- Grips an implant's lead and feeds it without marking it. A driven and a free wheel face each other, each with one of these: 3,000 a year.
- Datum: the wheel's axis and middle plane.
- Lead: round silicone, 1.3 mm, 50 to 70 Shore A, running in the middle plane between the wheels, square to their axes.
- Wheel axes: 5.5 mm apart. With the lead between them the wheels must not touch. Without a lead the axes can close by another 0.26 mm.
- Pinch: 1.3 N. Push wanted: 0.2 N on a wet lead.
- Hub: nylon, 2.8 mm across, 4.2 mm long, turning in a window of 5.85 × 4.4 mm.
- Contact with blood and saline; ethylene oxide sterilisation.

A hard wheel would dent the lead, so the tread is silicone of 70 Shore A and shares the squeeze with it. It is moulded straight on the primed hub, which leaves no joint to slip.

The groove is 4.8 mm across at its root. Two of them leave 0.7 mm for the 1.3 mm lead, enough squeeze to take up the whole pinch. At friction 0.3, 1.3 N gives 0.39 N before bearing losses.

The groove is 1.1 mm wide and 0.2 mm deep, a shallow arc that keeps the lead in the middle plane. The rims are 5.2 mm across and stand 0.3 mm apart, so they stay clear while a lead is fed; when the clip shuts empty, their front edges may just touch. In the window they have 0.3 mm of room. A width of 2.4 mm keeps the rubber off the end walls. The mould parts at the tread's side, so no flash forms in the groove.

The part in FreeCAD (millimetres):

```python
"""Wheel tread."""

import FreeCAD as App
import Part
from FreeCAD import Vector

WHEEL_D = 5.2
WHEEL_ROOT_D = 4.8
TREAD_WIDTH = 2.4
TREAD_GROOVE = 1.1
HUB_D = 2.8

r, half, groove = WHEEL_D / 2, TREAD_WIDTH / 2, TREAD_GROOVE / 2

outline = Part.makePolygon([
    Vector(r, 0, groove),
    Vector(r, 0, half - 0.1),
    Vector(r - 0.1, 0, half),
    Vector(HUB_D / 2, 0, half),
    Vector(HUB_D / 2, 0, -half),
    Vector(r - 0.1, 0, -half),
    Vector(r, 0, 0.1 - half),
    Vector(r, 0, -groove),
])
arc = Part.Arc(Vector(r, 0, -groove), Vector(WHEEL_ROOT_D / 2, 0, 0), Vector(r, 0, groove)).toShape()
profile = Part.Face(Part.Wire(outline.Edges + [arc]))
tread = profile.revolve(Vector(0, 0, 0), Vector(0, 0, 1), 360)

result = tread
Part.show(result)
```
